The long shaft of a flask stirrer needs a guide above the flask's neck, and this part holds the guide's bush. A horizontal 16 mm stainless rod carries it from one side, pointing at the shaft's axis. Rod and part stay together for good. Heights below are from the rod's centreline.

The acetal bush is 23.9 mm across and 78.5 mm long, with its middle 18.5 mm down. Only the 11 mm at its middle are thick-walled; towards both ends it is bored out thin. It wears, so it must come out, but may not turn in use. A screwed cap at each end keeps it in. Each cap has an M25 x 1 spigot, 8 mm long, under a 36 mm flange.

If a paddle wing catches, the shaft pushes sideways with up to about 60 N. Solvent vapour rises from the neck, and the part is wiped with 70% ethanol. 300 a year.

The housing is a tube that must stay round and true to the shaft after a rod has been joined to its side. I turn it from 304 bar, which welds to the stainless rod and stands the vapour without a coating.

It is 95 mm long: the bush, two 8 mm cap spigots and 0.5 mm of play. The outside is 36 mm, flush with the caps. The 24 mm bore lets the bush slip in with 0.1 mm to spare, and leaves a 6 mm wall. Each end is threaded M25 x 1 for 10 mm, so the caps seat on their flanges before the thread ends.

A flat-bottomed pocket, 16.1 mm across, locates the rod for its weld and leaves 3.5 mm of wall to the bore. Bore and threads are finished after welding, which would otherwise pull them out of true.

An M4 set screw, 22 mm below the rod, keeps the bush from turning. It presses on the thick middle, as the thin ends would bulge inward.

The model, in build123d:

```python
"""Steady housing."""

from math import cos, radians, sin
from build123d import *

SLIDE = 0.1  # play across the rod in its pocket, and across the bush in its bore
ROD_D = 16
STEADY_D = 36
STEADY_UP = 29
STEADY_DOWN = 66
STEADY_POCKET = 15.5
LID_THREAD = 25
LID_TAP = 10
BUSH_D = 24
UP = (Align.CENTER, Align.CENTER, Align.MIN)
DOWN = (Align.CENTER, Align.CENTER, Align.MAX)


def facing(origin, way):
    return Location(Plane(origin=origin, z_dir=way))


def radial(angle, z, r):
    way = Vector(cos(radians(angle)), sin(radians(angle)), 0)
    return facing(way * r + Vector(0, 0, z), way)


BUSH_TIP = radial(-70, -22, (BUSH_D - SLIDE) / 2)
LID_SEATS = [Pos(0, 0, STEADY_UP), Pos(0, 0, -STEADY_DOWN) * Rot(180, 0, 0)]


def tap(tips, d, wall):
    """Threads through a wall, from the bore outward."""
    with Locations(*[tip * Pos(0, 0, -2) for tip in tips]):
        Cylinder(d / 2, wall + 4, align=UP, mode=Mode.SUBTRACT)


def rod(d, length, edge=1):
    with BuildPart() as bar:
        Cylinder(d / 2, length, align=UP)
        chamfer(bar.edges().filter_by(GeomType.CIRCLE), edge)
    return bar.part


with BuildPart() as housing:
    with Locations((0, 0, -STEADY_DOWN)):
        add(rod(STEADY_D, STEADY_UP + STEADY_DOWN, 0.5))
    Hole(BUSH_D / 2)
    with Locations(*LID_SEATS):
        Cylinder(LID_THREAD / 2, LID_TAP, align=DOWN, mode=Mode.SUBTRACT)
    with Locations(radial(0, 0, STEADY_POCKET)):
        Cylinder((ROD_D + SLIDE) / 2, STEADY_D, align=UP, mode=Mode.SUBTRACT)
    tap([BUSH_TIP], 4, 6)

result = housing.part
```
